Three controls sit one above the other on a painted steel panel: main switch, reset and emergency stop. We want a plate under them that marks them as one group and keeps their rims from scuffing the paint.

Take the reset button's centre as datum. The panel is 2 mm thick and has Ø22.5 holes there and 61 mm above and below. The rims are Ø48 for the switch on top, Ø29 for reset and Ø30 for the stop, whose head is Ø40. Each control has 14 mm of thread behind its rim and a 4 mm nut.

The panel lies in a recess whose floor is 100 mm below the datum and whose ceiling is 115 mm above it. To the sides there are 72 mm free. Operators touch the plate daily. We need 20 a year.

The controls can hold the plate themselves: their rims clamp it to the panel, so it needs no fixings of its own. With 1 mm of plate, 2 mm of panel and a 4 mm nut, 7 of the 14 mm of thread are used.

It is 66 mm wide, which leaves 9 mm on each side of the largest rim, and 196 mm high, which leaves 2 mm under it. At 200 mm it would touch the recess's floor with no gap. The Ø22 threads let it shift by only 0.5 mm against the panel, and a welded floor can easily sit 1 mm high; the holes then wouldn't line up. Its three Ø22.5 holes repeat the panel's at a pitch of 61 mm. The sides are drawn in to a 48 mm waist at the reset button, whose Ø29 rim still lies well inside.

I use 6061 sheet, laser-cut and anodised. It stands out from the paint, and the anodised face has no paint to chip under a turning rim. The corners are R6 and the outer edges are brushed to a 0.3 mm break for fingers.

ISO 13850 wants a yellow ground behind an emergency stop, which bare aluminium doesn't give. So a yellow film disc of Ø60 with a Ø22.5 hole is stuck on there before the stop is fitted. It shows 10 mm wide all round the Ø40 head, ends 3 mm inside the plate's sides and clears the reset button's rim.

The model, in build123d:

```python
"""Button plate."""

from build123d import *

EDGE_BREAK = 0.3
SWITCH_Z = 706
RESET_Z = 645
BUTTON_HOLE = 22.5
# The plate's height keeps it 2 mm clear of the recess's floor
BUTTON_PLATE, BUTTON_WAIST = (66, 196, 1), (48, 62, 44)  # the waist's width, and its outer and inner length


def break_edges(sheet, t, size, where=lambda at: True):
    """Breaks the cut edges of the sheet being built, on both faces. A size of 0 leaves them square, as they are cut."""
    sides = {}
    for face in sheet.faces():
        for edge in face.edges():
            sides.setdefault(edge, []).append(face)
    sharp = lambda edge: sides[edge][0].normal_at(edge @ 0.5).dot(sides[edge][-1].normal_at(edge @ 0.5)) < 0.9
    if size:
        chamfer([edge for edge in sides if edge.length > 5 * t and not edge.is_closed and sharp(edge) and where(edge @ 0.5)], size)


edge_break = EDGE_BREAK

with BuildPart() as plate:
    with BuildSketch():
        RectangleRounded(*BUTTON_PLATE[:2], 6)
        (w, outer, inner), edge = BUTTON_WAIST, BUTTON_PLATE[0] / 2
        with PolarLocations(0, 2):
            Polygon((edge, -outer / 2), (edge, outer / 2), (w / 2, inner / 2), (w / 2, -inner / 2), align=None, mode=Mode.SUBTRACT)
        with GridLocations(1, SWITCH_Z - RESET_Z, 1, 3):
            Circle(BUTTON_HOLE / 2, mode=Mode.SUBTRACT)
    extrude(amount=BUTTON_PLATE[2])
    break_edges(plate, BUTTON_PLATE[2], edge_break)

result = plate.part
```
